The main shaft of a circuit breaker turns in two bearing housings, 48 mm across, each pressed from outside through a 4 mm side plate that is too thin to keep it square. Design the piece that lengthens the seat on the plate's inner face: the housing's flange rests on the plate's outer face, and a circlip of 55 mm outside diameter locks it 12 mm further in. The shaft is 576 mm long and must go in from the front between plates 580 mm apart, with 20 mm journals that end 2 mm from each plate; a bearing carries up to about 2 kN, and 2,400 pieces are needed a year.

Plate and boss together must fill the 12 mm between flange and circlip, so the boss is 8 mm thick. The housing then sits in three times the length that the plate alone would give it. Pressure is no concern: 2,000 N / (48 × 12 mm) = 3.5 MPa.

The shaft decides the shape. Its journals end 2 mm from the plates, so they overlap an 8 mm boss by 6 mm, and a closed ring would keep the shaft out. A slot 22 mm wide, open to the front, lets the 20 mm journal pass with 1 mm on each side. The housing follows from outside and closes round it.

The outside diameter is 66 mm: it backs the 55 mm circlip all round except at the slot, and leaves a 9 mm wall round the finished bore.

It is laser cut from S235 and welded to the plate. The 48 mm bore is finished afterwards, in one pass with both plates, because welding would pull it out of line. A boss cut to 48 mm at once would leave nothing to bore, so the program draws the blank for the laser, with 1 mm of stock on the radius: a 46 mm bore. The side plate's designer is asked to cut the plate's hole to 46 mm too, so that the pass cleans up both.

The part in CadQuery (millimetres):

```python
"""Bearing boss."""

import cadquery as cq

JOURNAL_D = 20
HOUSING_D = 48
BEARING_BOSS_D = 66
BEARING_BOSS_T = 8
SIDE = "YZ"

stock = 1  # left on the bore's radius for boring after welding: 1 draws the blank for the laser, 0 the finished boss

slot = (
    cq.Workplane(SIDE)
    .center(-BEARING_BOSS_D / 2, 0)
    .rect(BEARING_BOSS_D, JOURNAL_D + 2)
    .extrude(BEARING_BOSS_T)
)

boss = (
    cq.Workplane(SIDE)
    .circle(BEARING_BOSS_D / 2)
    .circle(HOUSING_D / 2 - stock)
    .extrude(BEARING_BOSS_T)
    .cut(slot)
)

result = boss
```
